- Upper half of the gearbox that turns and lifts one mop disc of a floor robot. Two per robot, 60,000 a year.
- Datum: mop axis, z from the floor.
- Gear case below: flange face at z 39.2, joined by 2.9 mm screws at (44, 0) and (-26.5, 0).
- Bearing of the driven sleeve: 24 x 5 mm, z 37.2 to 42.2. Above it the sleeve is 15 mm across and ends at z 59.
- Spindle inside the sleeve rises 10 mm. Its tip, with a magnet, moves from z 52 to 62.
- Spring: 9 mm outside, 7.9 inside, standing on the spindle at z 49 and needing a seat at z 71.9. It pushes with up to 4 N.
- Hall switch, 4.4 x 5 mm, must sense the raised magnet from z 66.5 and stay dry.
- Gear pin, 2 mm, at (23.1, 0), end at z 41. The gear that turns on it is 27.6 mm across and reaches up to z 36.9.
- Motor: 24.4 mm, standing above, shaft at (21.7, -16.2), 6.2 mm boss, two M3 screws 17 mm apart.
- Robot's roof: z 77.8.

Bearing, spring and switch line up on the mop's axis, so bearing seat, spring seat and switch pocket go into one ABS moulding. A 2 mm plate on the case's flange carries the motor and the gear pin's upper end. The bearing is deeper than that, so a 27.6 mm boss grows both ways round its seat.

Over the boss stands a closed tower, 21.6 mm across, which ends at z 73.5, 4.3 mm under the roof for the switch's lead. Its 18.2 mm bore clears the sleeve. From its top a 7.4 mm stud hangs down inside the spring and keeps it upright.

The stud is hollow from above and holds the Hall switch, with 1.2 mm of plastic between switch and gear room. Raised, the magnet stops 3.3 mm below the stud, near enough to be sensed and never touching.

The model, in OpenSCAD:

```openscad
// Mop cover.

$fn = 96;

DRAFT = 0.55;  // on all moulded faces deeper than 3
WALL = 2;
CLEAR_D = 3.2;
MOP_STAGES = [[0.5, 11, 54], [0.6, 11, 66]];  // 29 to 1
MOP_BEND = -95;  // the way from the cluster to the motor
MOP_SCREWS = [[44, 0], [-26.5, 0]];
MOP_CLUSTER_Z = 36.9;
MOP_SENSOR_Z = 66.5;
MOP_CASE_Z = 39.2;
MOP_TOWER_Z = 73.5;
eps = 0.01;

function polar(radius, angle, about = [0, 0]) = about + radius * [cos(angle), sin(angle)];
function centres(stage) = stage[0] * (stage[1] + stage[2]) / 2;

MOP_CLUSTER = [centres(MOP_STAGES[1]), 0];
MOP_MOTOR = polar(centres(MOP_STAGES[0]), MOP_BEND, MOP_CLUSTER);
MOTOR_370 = [24.4, 30.8, 2, 6.2, 1.5, 3, 8.5];
motor_screws = [for (k = [90, -90]) polar(MOTOR_370[6], MOP_BEND + k, MOP_MOTOR)];

module disc(diameter, at = [0, 0]) {
    translate(at) circle(d = diameter);
}

// A round prism, diameter wide at start and narrowing by the draft to end;
// it reaches back by eps behind start.
module prism(diameter, start, end, draft = 0) {
    depth = abs(end - start);
    translate([0, 0, start])
        mirror([0, 0, end < start ? 1 : 0])
            translate([0, 0, -eps])
                cylinder(h = depth + eps,
                         r1 = diameter / 2 + eps * tan(draft),
                         r2 = diameter / 2 - depth * tan(draft));
}

// A bearing's seat: straight and 0.06 tight where it grips, with a lead-in cone.
module seat(diameter, mouth, floor_z) {
    way = sign(mouth - floor_z);
    grip = floor_z + way * 2.6;
    prism(diameter - 0.06, grip, floor_z);
    prism(diameter - 0.06, grip, mouth + way * eps, -3);
}

module mop_outline() {
    hull() {
        disc(2 * 22.5);
        disc(2 * 13.6, MOP_MOTOR);
        disc(2 * 16.4, MOP_CLUSTER);
    }
}

module mop_flange() {
    mop_outline();
    for (at = MOP_SCREWS)
        hull() {
            disc(2 * 3.6, at);
            disc(2 * 4, at * 0.8);
        }
}

module housing() {
    difference() {
        union() {
            translate([0, 0, MOP_CASE_Z]) linear_extrude(WALL) mop_flange();
            prism(27.6, MOP_CASE_Z, MOP_CASE_Z - WALL, 2);
            prism(27.6, MOP_CASE_Z + WALL, 44, 2);
            prism(21.6, 44, MOP_TOWER_Z, DRAFT);
        }
        seat(24, MOP_CASE_Z - WALL, 42.2);
        prism(18.2, 42.2, MOP_TOWER_Z - 1.6, DRAFT);
    }
}

difference() {
    union() {
        housing();
        // guides the spring, and holds the Hall switch
        prism(7.4, MOP_TOWER_Z - 1.6, MOP_SENSOR_Z - 1.2, DRAFT);
        translate(MOP_CLUSTER) prism(5, MOP_CASE_Z, MOP_CLUSTER_Z + 0.2);
    }
    prism(4.7, MOP_TOWER_Z, MOP_SENSOR_Z, DRAFT);
    translate(MOP_CLUSTER) prism(2.15, MOP_CLUSTER_Z, MOP_CASE_Z + 3, DRAFT);
    translate([0, 0, MOP_CASE_Z - 1])
        linear_extrude(4) {
            disc(MOTOR_370[3] + 0.2, MOP_MOTOR);
            for (at = concat(MOP_SCREWS, motor_screws)) disc(CLEAR_D, at);
        }
}
```
